- Covers the battery and electrics of a machine skate; opened daily by hand.
- Datum: floor, centre line, and the tray's rear wall; distances run forwards from that wall's outer face.
- Tray: 586 mm wide, front face at 227 mm. Side edges at height 66 up to 166 mm, rising to 96 at 196 mm. Front edge at height 80.
- A sunk control panel interrupts the front: face at 219 mm, x = ±113, wings out to x = ±130 at the front, top at height 109.
- Contents and rear wall reach height 147. A machine may hang above at 165.
- Two hinges pivot 10 mm behind the wall, at height 138.8. Their leaves lie at 148.8, with M4 holes at x = ±108 and ±172 above the pivot. Together they hold 3 N m.
- Two latch keepers at x = ±195, rivets 15 mm apart, height 93.5.
- Damp, chips. 300 a year.

The hinges must hold the lid wherever it is let go, so weight matters. In 1.2 mm DC01 it weighs about 2 kg, with its middle some 110 mm from the pivot: 2.2 N m against 3. Laser cutting and bending need no tools of their own. Hands meet the cut edges daily, so the blank is brushed before bending, which breaks them by 0.3 mm. Bare DC01 rusts in the damp, so the lid is then primed and painted inside and out; the paint's 40 g or so are within the 2 kg.

Its top lies at 150 mm, just over the contents and below the machine. At the front it slopes down 48 mm in 38 mm and ends in an upright lip, which carries the keepers and stops 0.6 mm above the tray. The sides come down to the tray's stepped edge and tuck in under the slope, so water runs off outside. Only at the crease's ends could it get in: there a bend relief on either side leaves a hole of 1.2 by 1.5 mm into the box, joined by a gap of up to 1.9 mm between the crease and the side's edge. Paintable seam sealer fills both, between primer and paint. A 16 mm lip at the rear hangs behind the wall and shields the hinges' pivots.

A notch in lip and slope follows the sunk panel, which stays readable with the lid shut. Four 4 mm holes take flush studs for the hinge leaves, and four of 3.1 mm the keepers' rivets. Press-in studs grip only in sharp-edged holes, so theirs are cut at 3 mm and drilled to 4 after brushing. The studs are pressed in before priming, and their threads masked.

CAD program (CadQuery, mm):

```python
"""Lid. The origin is on the floor and the centre line, 238 mm behind the outer face of the tray's rear wall; the front lies toward -y, and z points up."""

import cadquery as cq

SHEET, LID_T = 1.5, 1.2  # each is bent on a radius of its thickness
EDGE_BREAK = 0.3  # on all cut edges but the stud holes', by brushing the blank; not drawn
BOX_X, BOX_FRONT, BOX_REAR, WALL_Y = 293, -465, -218, -238
SEAM_Z = 80
SIDE_Z = 66
NOSE_Z = 96
LID_TOP, CREASE_Y, BROW_Z, LID_LIP_Z, EAR_Z, SEAM_GAP = 150, -427, 102, 134, 131, 0.6
RECESS_X = 130
PANEL_X = 113
PANEL_Y = -457
RAMP_REAR = -402
LATCH_X = 195
KEEPER_RIVETS = [(-7.5, 93.5), (7.5, 93.5)]
HINGE_X = 140
PIVOT_REACH = 10
PIVOT_Y = WALL_Y + PIVOT_REACH
LEAF_STUD_X = 32
STUD_D = 4
LEAF_STUDS = [(s * HINGE_X + k * LEAF_STUD_X, PIVOT_Y) for s in (1, -1) for k in (1, -1)]


def block(xs, ys, zs):
    """A block between the given faces."""
    size = [abs(b - a) for a, b in (xs, ys, zs)]
    return cq.Workplane("XY", origin=(min(xs), min(ys), min(zs))).box(*size, centered=False)


def bent(points, t, radius=None):
    """Section of a sheet bent on a radius, its thickness if none is given: the points run along one face, the metal lies to their left."""
    radius = radius or t
    corners = [cq.Vector(*p) for p in points]
    ways = [(b - a).normalized() for a, b in zip(corners, corners[1:])]
    lefts = [cq.Vector(-w.y, w.x) for w in (ways[0], *ways, ways[-1])]
    others = [c + (a + b) * (t / (1 + a.dot(b))) for c, a, b in zip(corners, lefts, lefts[1:])]
    s = cq.Sketch().polygon([*corners, *others[::-1], corners[0]])
    for corner, other, before, after in zip(corners[1:], others[1:], ways, ways[1:]):
        outer, inner = (corner, other) if before.cross(after).z > 0 else (other, corner)
        for point, r in ((inner, radius), (outer, radius + t)):
            s = s.reset().vertices(cq.selectors.NearestToPointSelector(point.toTuple())).fillet(r)
    return s.reset()


INSIDE_FRONT = BOX_FRONT + SHEET
SIDE_SEAM = [(RAMP_REAR - 2, SIDE_Z), (RAMP_REAR - 2 - (NOSE_Z - SIDE_Z), NOSE_Z), (INSIDE_FRONT, NOSE_Z)]

bend, seam = 2 * LID_T, 0.2
slope = cq.Vector(0, CREASE_Y - BOX_FRONT, LID_TOP - BROW_Z).normalized()
under = (LID_T + seam) / slope.y  # the sides tuck in under the slope


def on_slope(y):
    return (y, BROW_Z + (y - BOX_FRONT) * slope.z / slope.y - under)


profile = [(BOX_REAR, LID_LIP_Z), (BOX_REAR, LID_TOP), (CREASE_Y, LID_TOP), (BOX_FRONT, BROW_Z), (BOX_FRONT, SEAM_Z + SEAM_GAP)]
lid = cq.Workplane("YZ").placeSketch(bent(profile, LID_T)).extrude(BOX_X)
lid = lid.cut(block((BOX_X - bend, BOX_X), (CREASE_Y + 2, BOX_REAR), (LID_LIP_Z, LID_TOP)))

shoulder = (
    cq.Workplane("XZ", origin=(0, BOX_REAR - bend - 1.5, 0))
    .placeSketch(bent([(BOX_X, LID_TOP - 8), (BOX_X, LID_TOP), (BOX_X - 8, LID_TOP)], LID_T))
    .extrude(BOX_REAR - bend - 1.5 - CREASE_Y - 3.5)
)  # seam sealer fills the relief at its front end; not drawn
side = (
    cq.Workplane("YZ", origin=(BOX_X - LID_T, 0, 0))
    .polyline([
        (BOX_REAR, EAR_Z), (BOX_REAR, LID_TOP - bend), (CREASE_Y + 2, LID_TOP - bend), on_slope(CREASE_Y - 2), on_slope(INSIDE_FRONT),
        *SIDE_SEAM[::-1], (WALL_Y, SIDE_Z), (WALL_Y, EAR_Z),
    ])
    .close()
    .extrude(LID_T)
)
lid = lid.union(shoulder).union(side)

# Notch round the sunk panel
notch_x, notch_top = RECESS_X + 2, (PANEL_Y - 1 - BOX_FRONT) / slope.y
notch = (
    cq.Workplane(cq.Plane(origin=(0, BOX_FRONT, BROW_Z), xDir=(1, 0, 0), normal=(0, -slope.z, slope.y)))
    .polyline([(0, -3), (notch_x, -3), (notch_x, 1.5), (PANEL_X + 1.5, notch_top), (0, notch_top)])
    .close()
    .extrude(3, both=True)
)
lid = lid.cut(block((0, notch_x), (BOX_FRONT, BOX_FRONT + 2), (SEAM_Z, BROW_Z))).cut(notch)

result = (
    lid.copyWorkplane(cq.Workplane("XZ", origin=(LATCH_X, BOX_FRONT, 0)))
    .pushPoints(KEEPER_RIVETS)
    .hole(3.1, 2 * LID_T)
    .mirror("YZ", union=True)
    .copyWorkplane(cq.Workplane("XY", origin=(0, 0, LID_TOP)))
    .pushPoints(LEAF_STUDS)
    .hole(STUD_D, LID_T)
)
```
